- Job: carries the torque of an exoskeleton's hip or knee drive into the limb link below, and lets that link be set to the wearer's length.
- Datum: the joint axis, and the drive's inboard face.
- Drive side: a Ø59.96 flange, 1 to 7 mm inboard of that face, with six M6 threads on Ø48 and a Ø5.3 hole for a Ø5 dowel on the same circle, midway between two threads and on the side away from the limb. The bar must fit in one angular position only.
- Link side: a channel 48.15 mm wide whose floor lies 1 mm inboard of the drive's face. A Ø6 locating pin sits on its centreline, 80 to 180 mm below the axis in 10 mm steps. Four M6 clamp screws lie 13 mm either side, 20 and 65 mm below the pin.
- Room: 258 mm below the axis, and 20 mm inboard of the drive's face.
- Load: 100 N m about the axis, 60 N m sideways.
- 200 a year, for dry indoor use.

The bar has to join a round flange to a straight channel and give 100 mm of adjustment. I mill it from 14 mm of 6061-T6. The Ø72 head has a recess 6 mm deep that centres the flange, so the six screws only clamp. Their heads are partly sunk from the inboard side. One pressed dowel between two screws lets the bar fit at one angle only. It has 0.3 mm of play in the flange, so the screws' grip carries the torque: six at 9 kN, with a friction of 0.15 at 24 mm, hold 194 N m against 100.

The shank is 48 mm wide, with 0.15 mm of play in the channel. Eleven 6.1 mm holes take the pin. Two slots 6.6 mm wide let the clamp screws follow over the whole range. They end 248 mm below the axis, so the bar stops at 255 mm.

Where a hole and both slots lie side by side, the peak torque gives 25 MPa. Sideways, 28.7 mm of solid width is left, and 60 N m gives 64 MPa. The head, thinned by its recess and the sunk screws, sees about 80 MPa. That suits 6061-T6. A 20 mm radius joins head and shank.

The part in CadQuery (millimetres):

```python
"""Slide bar."""

import cadquery as cq

DOWEL_D = 5
FLANGE_D = 60
FLANGE_Z = (-7, -1)
HUB_PCD = 48
BAR_W, BAR_L, BAR_Z, BAR_HEAD = 48, 255, (-15, -1), 72
INDEX_D, INDEX_PITCH, INDEX_FIRST, INDEX_COUNT = 6.1, 10, 80, 11
CLAMP_X, CLAMP_ROWS, SLOT_W = 13, (20, 65), 6.6  # rows below the locating pin
CLEAR = {3: 3.4, 4: 4.5, 5: 5.5, 6: 6.6, 8: 9}
LEAD_IN = 0.5


def both(x, y=0):
    return [(-x, y), (x, y)]


def make_slide_bar():
    slot_from, slot_to = INDEX_FIRST + CLAMP_ROWS[0], INDEX_FIRST + INDEX_PITCH * (INDEX_COUNT - 1) + CLAMP_ROWS[1]
    thickness = BAR_Z[1] - BAR_Z[0]

    # outline
    bar = (
        cq.Workplane("XY", origin=(0, 0, BAR_Z[0]))
        .circle(BAR_HEAD / 2)
        .extrude(thickness)
        .center(0, -BAR_L / 2)
        .rect(BAR_W, BAR_L)
        .extrude(thickness)
    )
    bar = bar.edges("|Z").filter(lambda e: -BAR_HEAD / 2 < e.Center().y < -1).fillet(20)
    bar = bar.edges("|Z and <Y").fillet(5)

    # flange seat with a lead-in at its mouth
    bar = bar.faces(">Z").workplane(origin=(0, 0, 0)).hole(FLANGE_D, FLANGE_Z[1] - FLANGE_Z[0])
    bar = bar.faces(">Z").edges(cq.selectors.RadiusNthSelector(-2)).chamfer(LEAD_IN)

    # hub bore, screws and dowel
    bar = bar.faces(">Z").workplane(origin=(0, 0, 0)).hole(32)
    bar = (
        bar.faces("<Z")
        .workplane(origin=(0, 0, 0))
        .polarArray(HUB_PCD / 2, 0, 360, 6)
        .cboreHole(CLEAR[6], 10.6, 4)
    )
    bar = (
        bar.faces(">Z")
        .workplane(offset=FLANGE_Z[0] - BAR_Z[1], origin=(0, 0, 0))
        .pushPoints([(0, HUB_PCD / 2)])
        .cskHole(DOWEL_D, DOWEL_D + 2 * 0.3, 90)
    )

    # index holes and clamp slots
    return (
        bar.faces(">Z")
        .workplane(origin=(0, 0, 0))
        .pushPoints([(0, -INDEX_FIRST - INDEX_PITCH * k) for k in range(INDEX_COUNT)])
        .hole(INDEX_D)
        .faces(">Z")
        .workplane(origin=(0, 0, 0))
        .pushPoints(both(CLAMP_X, -(slot_from + slot_to) / 2))
        .slot2D(slot_to - slot_from + SLOT_W, SLOT_W, 90)
        .cutThruAll()
        .faces(">Z")
        .workplane(origin=(0, 0, 0))
        .pushPoints([(0, 19 - slot_to)])
        .slot2D(44, 10, 90)
        .cutThruAll()
    )


result = make_slide_bar()
```
